Each boom of a drone is cut behind the wing, and this part joins its two carbon tubes and carries a lift motor. Take the point where rotor axis and boom axis cross as datum, in mm. The tubes, 28 outside and 26 inside, end 36 ahead and 36 behind, and each has an upright 2.5 pin 14 in from its end. The motor's base sits 8 above the boom's axis on four M3 threads on a 25 circle; its shaft needs a clear hole. Three motor leads of 2.6 come up from the front tube, and a 2.8 lead runs through to the tail. The motor lifts with 25 N and twists with 0.5 N m; a hard landing on the tail bends the joint with 10 N m. Dew is common. The programme needs 200 a year.

Two close spigots and a flat motor seat call for metal: 6061-T6, turned from each end and then milled. It is anodised because bare aluminium corrodes against carbon, and painted outside the bonded spigots.

The spigots are 25.8 in diameter and 26 long, with 0.2 for glue, and 2.6 holes take the pins. Between them the barrel swells from 28 to 34, to keep metal beside the pocket.

The seat is milled flat at 8 above the axis. A 25 x 40 pocket from below leaves it 3 thick and lets a key reach the motor's screws. Bores of 24 from each end run into the pocket for the leads. They also break through the ends of the flat, where the motor's leads come up.

At 10 N m the weakest section sees about 30 MPa by estimate, far below the alloy's yield.

The model, in build123d:

```python
"""Rear mount. Joins boom and tail tube, and seats a lift motor whose screws are reached from below."""

from build123d import *

BOND = 0.2
M3_CLEAR = 3.4
BOOM_D, BOOM_WALL = 28, 1
SPIGOT_D = BOOM_D - 2 * BOOM_WALL - BOND
SPIGOT_L = 26
PIN_D = 2.5
PIN_IN = 14
LEAD_IN = 0.5
MOTOR_SEAT = 8
MOTOR_PCD = 25
MOTOR_PLATE_T = 3
SHAFT_CLEAR = 10
REAR_HALF, REAR_SWELL, REAR_FLAT, REAR_POCKET, REAR_POCKET_R, REAR_BORE, REAR_BORE_END = 36, 34, 26, (25, 40), 4.5, 24, 19
CUT = Mode.SUBTRACT


def block(x, y, z):
    """A box between two x, two y and two z."""
    (x0, x1), (y0, y1), (z0, z1) = map(sorted, (x, y, z))
    return Solid.make_box(x1 - x0, y1 - y0, z1 - z0, Plane((x0, y0, z0)))


PIN_HOLE = PIN_D + 0.1

r, end = SPIGOT_D / 2, REAR_HALF + SPIGOT_L
with BuildPart() as mount:
    with BuildSketch():
        with BuildLine():
            ThreePointArc((BOOM_D / 2, -REAR_HALF), (REAR_SWELL / 2, 0), (BOOM_D / 2, REAR_HALF))
            half = [(BOOM_D / 2, REAR_HALF), (r, REAR_HALF), (r, end - LEAD_IN), (r - LEAD_IN, end), (REAR_BORE / 2, end), (REAR_BORE / 2, REAR_BORE_END), (0, REAR_BORE_END)]
            Polyline(*half, *((x, -y) for x, y in reversed(half)))
        make_face()
    revolve(axis=Axis.Y)
    add(block((-20, 20), (-REAR_FLAT, REAR_FLAT), (MOTOR_SEAT, 20)), mode=CUT)
    with BuildSketch(Plane.XY.offset(MOTOR_SEAT - MOTOR_PLATE_T)):
        RectangleRounded(*REAR_POCKET, REAR_POCKET_R)
    extrude(amount=-30, mode=CUT)
    Cylinder(SHAFT_CLEAR / 2, 40, mode=CUT)
    with PolarLocations(MOTOR_PCD / 2, 4, 45):
        Cylinder(M3_CLEAR / 2, 40, mode=CUT)
    with GridLocations(0, 2 * (REAR_HALF + PIN_IN), 1, 2):
        Cylinder(PIN_HOLE / 2, 40, mode=CUT)

result = mount.part
```
